Front piece of a panel-mounted timer, 50,000 a year. Sizes in mm; heights from the face's centre, depths back from its cover film's surface.
- Panel: front at depth 2.8, opening 46 x 77, M4 screws at ±45.
- Face at most 60 x 115.
- Film 47.7 x 99.7 x 0.3, open 31.4 x 23.6 at −15.5; filter 28 x 19 x 1 behind it at +20.5.
- Display 22.5 x 14 at +19.5, front at 1.6; 0.8 free all round.
- Switch bank at −15.5: body 29 x 22; flange 32 x 24, its back at −0.15; catches at depth 3.05.
- Rear shell 41.2 x 72.2, corners R3.4, enters from behind to 12.8. Barbs 9 wide and 0.9 high, mid-top and mid-bottom, lock at 16. Pull 80 N.
- Two boards 35 wide, 1.6 thick, at −1.4 and +30.4, slid in from behind to depth 3.
- UL 94 V-0.

The piece has to seat on the panel, pass through it and catch the shell, so I mould face and collar as one in ABS V0. The face is 52 x 104, with a rim 2 wide that shields the film's edge. A land rises through the film, so the switch flange rests on plastic.

The collar is 45 x 76, which leaves 0.5 a side in the opening. Slits 1.4 wide free a latch arm 16 wide at top and bottom, each with a window for a barb. The arm yields about 0.68 at 10.3 from its root: 1.5 × 1.75 × 0.68 / 10.3² = 1.7% strain, once at assembly. Under the 80 N pull each barb bears on 9 x 0.68, or 6.5 MPa.

Ribs form board slots of 1.9, with funnelled mouths because the boards enter blind. The ribs' ends at 12.8 also stop the shell. The face's edge, the collar and the ribs have draft; two slides form the latch windows.

The part in build123d (millimetres):

```python
"""Bezel."""

from build123d import *

DRAFT = 0.5
LATCH_PLAY = 0.1
SUB = Mode.SUBTRACT
FACE_W, FACE_H, FACE_R = 52, 104, 2.5
RIM_W, RIM_H, RIM_R = 2, 1.2, 0.6
FILM = 0.3
OVERLAY_R = 0.3
PLATE_BACK = 2.8  # sits on the user's panel
HOLE_D, HOLE_PITCH = 5, 90  # for M4 panel screws
WINDOW_UP = 20.5
FILTER_W, FILTER_H, FILTER_R, FILTER_T = 28, 19, 1, 1  # a red plate on a ledge, which keeps a finger off the display
DISPLAY_W = 22.5
DISPLAY_H = 14
DISPLAY_UP = 19.5
DISPLAY_PLAY = 0.8
BANK_UP, MODULES = -15.5, 3
LAND_W, LAND_H, LAND_OUT = 31.2, 23.4, 0.15  # the bank's seat, through the overlay
COLLAR_W, COLLAR_H, COLLAR_WALL, COLLAR_END = 45, 76, 1.8, 19.8
SHELL_R = 3.4
SHELL_FRONT = 12.8
LATCH_W = 16
BARB_W = 9
BARB_BACK = 16
LATCH_WINDOW = (-BARB_W / 2 - 0.3, BARB_W / 2 + 0.3, SHELL_FRONT - 0.3, BARB_BACK + LATCH_PLAY)
GUIDE_IN, GUIDE_SLOT, GUIDE_RIB, GUIDE_PLAY, GUIDE_MOUTH = 16.4, 1.9, 1.2, 0.4, 0.6
BOARD_W = 35
LOGIC_UP, POWER_UP = -1.4, 30.4
PITCH = 8
BODY_H = 22
CAP_T = 2.5
BANK_CUT_W, BANK_CUT_H = MODULES * PITCH + 2 * CAP_T + 0.3, BODY_H + 0.3


def at(z):
    return Plane.XY.offset(z)


def box(x0, x1, y0, y1):
    """A rectangle between limits."""
    return Rectangle(abs(x1 - x0), abs(y1 - y0), mode=Mode.PRIVATE).moved(Pos((x0 + x1) / 2, (y0 + y1) / 2))


def walls(part, axis=Axis.Z):
    """The faces that lie along the mould's pull."""
    return part.faces().filter_by(lambda face: abs(face.normal_at().dot(axis.direction)) < 1e-6)


with BuildPart() as collar:
    with BuildSketch(at(PLATE_BACK)):
        RectangleRounded(COLLAR_W, COLLAR_H, SHELL_R + COLLAR_WALL)
        RectangleRounded(COLLAR_W - 2 * COLLAR_WALL, COLLAR_H - 2 * COLLAR_WALL, SHELL_R, mode=SUB)
    extrude(amount=COLLAR_END - PLATE_BACK)
    draft(walls(collar), at(PLATE_BACK), DRAFT)
    with BuildSketch(at(COLLAR_END)), GridLocations(LATCH_W + 1.4, COLLAR_H - COLLAR_WALL, 2, 2):  # slits free two latch arms
        Rectangle(1.4, 2 * COLLAR_WALL)
    extrude(amount=PLATE_BACK + 3 - COLLAR_END, taper=DRAFT, mode=SUB)
    with BuildSketch(Plane.XZ):
        add(box(*LATCH_WINDOW))
    extrude(amount=COLLAR_H, both=True, mode=SUB)
with BuildPart() as bezel:
    with BuildSketch(at(-RIM_H)):
        RectangleRounded(FACE_W, FACE_H, FACE_R)
    extrude(amount=RIM_H + PLATE_BACK)
    draft(walls(bezel), at(PLATE_BACK), -2 * DRAFT)
    fillet(bezel.edges().group_by(Axis.Z)[0], RIM_R)
    with BuildSketch(at(-RIM_H)):
        Rectangle(FACE_W - 2 * RIM_W, FACE_H - 2 * RIM_W)
    extrude(amount=RIM_H + FILM, mode=SUB)
    with BuildSketch(at(FILM)), Locations((0, WINDOW_UP)):
        RectangleRounded(FILTER_W + 0.4, FILTER_H + 0.4, FILTER_R)
    extrude(amount=FILTER_T, mode=SUB)
    with BuildSketch(at(FILM)), Locations((0, BANK_UP)):
        RectangleRounded(LAND_W, LAND_H, OVERLAY_R)
    extrude(amount=-FILM - LAND_OUT)
    with BuildSketch(at(-LAND_OUT)):
        with GridLocations(0, HOLE_PITCH, 1, 2):
            Circle(HOLE_D / 2)
        with Locations((0, BANK_UP)):
            Rectangle(BANK_CUT_W, BANK_CUT_H)
        with Locations((0, DISPLAY_UP)):
            Rectangle(DISPLAY_W + 2 * DISPLAY_PLAY, DISPLAY_H + 2 * DISPLAY_PLAY)
    extrude(amount=LAND_OUT + PLATE_BACK, mode=SUB)
    add(collar.part)
    with BuildSketch(at(PLATE_BACK)):  # board guides, on whose ends the shell stops
        for up in (LOGIC_UP, POWER_UP):
            with Locations((0, up)), GridLocations(COLLAR_W / 2 - 1 + GUIDE_IN, GUIDE_SLOT + GUIDE_RIB, 2, 2):
                Rectangle(COLLAR_W / 2 - 1 - GUIDE_IN, GUIDE_RIB)
            with Locations((0, up)), GridLocations(BOARD_W + GUIDE_RIB + GUIDE_PLAY, 0, 2, 1):
                Rectangle(GUIDE_RIB, GUIDE_SLOT + GUIDE_RIB)
    extrude(amount=SHELL_FRONT - PLATE_BACK, taper=DRAFT)
    with BuildSketch(at(SHELL_FRONT)), Locations((0, LOGIC_UP), (0, POWER_UP)):  # their funnels
        Rectangle(BOARD_W + GUIDE_PLAY + 2 * GUIDE_MOUTH, GUIDE_SLOT + 2 * GUIDE_MOUTH)
    extrude(amount=-2, taper=20, mode=SUB)

result = bezel.part
```
